- Job: return eight toy keys and close a contact on the circuit board under each.
- Datum: board face, z = 0, at the keypad's centre.
- Keys: one at the centre, seven on radius 16.5, evenly spaced from the top. Their 2.2 mm stems end at z = 3.0 and travel 1.1 down.
- Key feet, 1.5 across, must reach the board. Ring keys: radii 11.4 and 21.5 on each key's line. Centre key: radius 8.4 at 12.9°, 115.7° and 270°.
- Under each key the part carries a bought conductive pill, 2.6 by 0.5, which closes the contact at about half travel.
- Press force 1 to 2 N, with a click.
- A ring of the housing, 45.9 to 48.4 across, clamps the rim at z = 0.8.
- Four posts of 4.2 stand at (±17.8, ±17.8).
- Indoor toy, 100,000 a year.

The part has to be spring, carrier and spacer at once, so it is one silicone sheet, pressed and cured with the eight pills laid in the mould.

The sheet is 49 mm across and 0.9 thick, so the clamping ring squeezes its rim by 0.1. Four scallops of 4.5 fit round the posts and stop it turning.

Each dome has a sloping web 0.5 thick at 34°, flat enough to snap over; I estimate 1.5 N, to be tested. Its top stands at 3.2, which holds the key up with 0.2 of preload. The pill hangs 0.7 above the board, so after the preload it lands at 0.5 of the 1.1 travel.

Holes of 2.4 let the feet through with 0.45 to spare all round. Grooves 1 wide and 0.3 deep underneath join the centre dome to the others, so that air can leave a pressed dome.

CAD program (CadQuery, mm):

```python
"""Key mat."""

import math
import cadquery as cq

SMALL_BOSS = 4.2
KEYS = 7
KEY_R0 = 11.3
KEY_R1 = 21.7
CENTRE_KEY_D = 16.8
KEY_PITCH_R = (KEY_R0 + KEY_R1) / 2
MAT_D, MAT_T, MAT_H, MAT_VENT, MAT_HOLE = 49, 0.9, 3.2, 1.0, 2.4  # the domes lift the keys by 0.2
PILL_D, PILL_T, PILL_GAP = 2.6, 0.5, 0.7  # a key closes after half of its travel
BOARD_SCREWS = [(sx * 17.8, sz * 17.8) for sx in (1, -1) for sz in (1, -1)]


def polar(r, angle, about=(0, 0)):
    return about[0] + r * math.cos(math.radians(angle)), about[1] + r * math.sin(math.radians(angle))


def turned(profile):
    return cq.Workplane("XZ").polyline(profile).close().revolve(360, (0, 0, 0), (0, 1, 0))


def at_keys(body):
    return cq.Workplane("XY").pushPoints(KEY_SPOTS).eachpoint(lambda loc: body.val().moved(loc))


SECTOR_FEET = [polar(r, 90 + 360 * k / KEYS) for k in range(KEYS) for r in (KEY_R1 - 0.2, KEY_R0 + 0.1)]
CENTRE_FEET = [polar(CENTRE_KEY_D / 2, 90 + 360 * k / KEYS + 180 / KEYS) for k in (0, 3, 5)]
KEY_SPOTS = [(0, 0), *[polar(KEY_PITCH_R, 90 + 360 * k / KEYS) for k in range(KEYS)]]


def mat_dome_room():
    """It leaves a web of 0.5 at 34 degrees, flat enough to snap over at about 1.5 N."""
    return turned([(0, -1), (3, -1), (3, 0.6), (1.6, 1.55), (PILL_D / 2, 1.55), (PILL_D / 2, PILL_GAP + PILL_T), (0, PILL_GAP + PILL_T)])


mat = (
    cq.Workplane("XY")
    .circle(MAT_D / 2)
    .extrude(MAT_T)
    .pushPoints(BOARD_SCREWS)
    .circle(SMALL_BOSS / 2 + 0.15)
    .cutBlind(MAT_T)
    .pushPoints(CENTRE_FEET + SECTOR_FEET)
    .circle(MAT_HOLE / 2)
    .cutBlind(MAT_T)
)

dome = turned([(0, 0.3), (3.5, 0.3), (3.5, MAT_T), (2, 1.9), (2, MAT_H), (0, MAT_H)])
mat = mat.union(at_keys(dome)).cut(at_keys(mat_dome_room()))

# air passages between the domes
vents = (
    cq.Workplane("XY")
    .polarArray(KEY_PITCH_R / 2, 90, 360, KEYS)
    .box(KEY_PITCH_R - 5, MAT_VENT, 0.6, combine=False)
)

result = mat.cut(vents)
```
